Crews lift a washing robot by two handles on its cover. The cover itself is only 1.5 mm sheet, so a part under each side must carry the load from the handle to the side rail. The cover, with this part, comes off without tools.

Datum: centreline, mid-length, and the rail's top face. The rail has M5 threads 211 mm out, at y ±296; its top is flat from 199 to 222 mm out. The cover's underside is 28.5 mm up. The handle stands on the cover, 218 mm out, with M6 threads at y ±67.5.

A bridge crosses the rail between y −60 and 80; it is 22 mm high and reaches 233 mm out. A roller frame begins 254 mm out.

Each handle lifts with 300 N. Wet, up to 70 °C; 100 a year.

The load comes in at the middle and leaves at the ends, because the bridge blocks the rail between. So the part is a beam: an angle 620 mm long with a foot at each end, bent from 2.28 mm aluminium 5052-H32.

Its web stands 238 mm out, between bridge and roller frame. The upper flange, 32 mm wide, lies under the cover and passes 4 mm above the bridge.

Each end takes 150 N. At the handle's screws the moment is 150 × 228 mm = 34 N·m, which gives about 104 MPa at the web's lower edge, as the angle is only 23.9 mm high between the feet. Each foot is 44 mm wide and bends over the 22 mm between screw and fold: 88 MPa. The sheet yields near 190 MPa.

The feet have 6.6 mm holes for M5 thumb screws, loose enough to find the threads by hand. The upper flange stops 4.6 mm short of each foot, to leave room for the punch that bends the feet.

CAD program (CadQuery, mm):

```python
"""Cover runner, drawn on the +x side; z = 0 lies 155 below the rail's top face."""

import math
import cadquery as cq

SKIN, LIGHT = 1.52, 2.28
BEND_R = LIGHT  # inside
CLEAR = {6: 6.6}
SIDES = (-1, 1)
RAIL_X = 235
RAIL_TOP = 155
RAIL_FLANGE = 36
FLANGE_X = 211  # line of the holes in the rails' flanges
FENDER_Z = 185
TOP_GRIP_X = 218
TOP_GRIP_SPAN = 135
RUNNER_X, RUNNER_Y, RUNNER_FLANGE = 238, 310, 32
FOOT_Y = 296
FOOT_W = 44


def holes(d, reach, z, places):
    """Holes along the z of each place, reach deep both ways."""
    return cq.Workplane("XY", origin=(0, 0, z)).pushPoints(places).circle(d / 2).extrude(reach, both=True)


def flange(a, b, z, edge, up):
    """A flange from y = a to b with its bend; its outer face lies at z and looks up (1) or down (-1)."""
    outer = BEND_R + LIGHT
    cx, cz = RUNNER_X - outer, z - up * outer  # centre of the bend
    k = math.sqrt(0.5)
    return (
        cq.Workplane("XZ", origin=(0, b, 0))
        .moveTo(cx + outer, cz)
        .threePointArc((cx + k * outer, cz + up * k * outer), (cx, z))
        .lineTo(edge, z)
        .lineTo(edge, z - up * LIGHT)
        .lineTo(cx, z - up * LIGHT)
        .threePointArc((cx + k * BEND_R, cz + up * k * BEND_R), (cx + BEND_R, cz))
        .close()
        .extrude(b - a)
        .edges("|Z")
        .fillet(3)
    )


def make_cover_runner():
    """An angle under each fender. The handle is screwed through it, and its two feet to the rail, so that the handles bear the
    whole robot. Only its ends show."""
    x, y, top = RUNNER_X, RUNNER_Y, FENDER_Z - SKIN
    end = y - FOOT_W - 2 * LIGHT  # the long flange leaves room for the punch that bends the feet
    web_height = top - RAIL_TOP - 2 * (BEND_R + LIGHT)
    runner = (
        cq.Workplane("XY", origin=(x - LIGHT / 2, 0, (RAIL_TOP + top) / 2))
        .box(LIGHT, 2 * y, web_height)
        .union(flange(-end, end, top, x - RUNNER_FLANGE, 1))
    )
    for way in SIDES:
        a, b = sorted((way * (y - FOOT_W), way * y))
        runner = runner.union(flange(a, b, RAIL_TOP, RAIL_X - RAIL_FLANGE, -1))
    return (
        runner
        .cut(holes(CLEAR[6], LIGHT, top, [(TOP_GRIP_X, way * TOP_GRIP_SPAN / 2) for way in SIDES]))
        .cut(holes(CLEAR[6], LIGHT, RAIL_TOP, [(FLANGE_X, way * FOOT_Y) for way in SIDES]))
    )


result = make_cover_runner()
```
